Ceiling lamps shine straight down on the turret camera at the front of our robot's neck. Give it a shade over its mount and the rear of its housing; the lens end can stay open.

Measure from the mast's axis, on top of the head's base plate. That plate is 160 square, with M8 bolts at 68 forward and 68 to each side that can hold you too. A round pedestal, 128 across, stands on the plate's centre. The camera seats 97 forward, well below the plate; its mount is 126 across and the housing narrows to about 92. Cover its full width for at least 45 mm from the seat.

People will grab the front edge: allow 50 N. It's in plain sight, 50 a year.

Light from overhead needs only a flat roof, so this is one laser-cut sheet, 2 mm 5052, powder coated, with no bends.

It lies on the base plate under the heads of the two front M8 bolts, through 9 mm holes, and needs no screws of its own. The rear edge is cut back to 68 forward at the middle, with slanted corners, which leaves 4 mm to the pedestal.

The front edge is 157 forward, 60 past the camera's seat. The sides taper from 160 to 90 wide and follow the housing: over the mount the sheet is still more than 140 wide. The front corners have 25 mm radii, because hands find them.

50 N at the edge, 77 mm out from the base plate, is 3.9 N m. Across 160 mm of 2 mm sheet that is about 36 MPa. A pull upward is worse, because only the two bolts hold the sheet down: 89 mm out from them, 50 N is 4.5 N m on the 86 mm of sheet beside the holes, about 78 MPa. 5052-H32 yields at about 190 MPa, so both are safe.

The part in CadQuery (millimetres):

```python
"""Visor. Shades the turret camera; the two front bolts of the base hold it."""

import cadquery as cq

CLEAR = {3: 3.4, 4: 4.5, 5: 5.5, 6: 6.6, 8: 9}
BASE_HALF = 80
PILLAR_AT = 68
VISOR_X = 157

half = [(VISOR_X, 45), (BASE_HALF + 10, BASE_HALF), (PILLAR_AT - 11, BASE_HALF), (PILLAR_AT - 11, 40), (PILLAR_AT, 28)]

result = (
    cq.Workplane("XY")
    .polyline(half + [(x, -y) for x, y in half[::-1]])
    .close()
    .extrude(2)
    .edges("|Z and >X")
    .fillet(25)
    .edges("|Z and <X and (>Y or <Y)")
    .fillet(6)
    .faces(">Z")
    .workplane(origin=(0, 0, 2))
    .pushPoints([(PILLAR_AT, -PILLAR_AT), (PILLAR_AT, PILLAR_AT)])
    .hole(CLEAR[8])
)
```
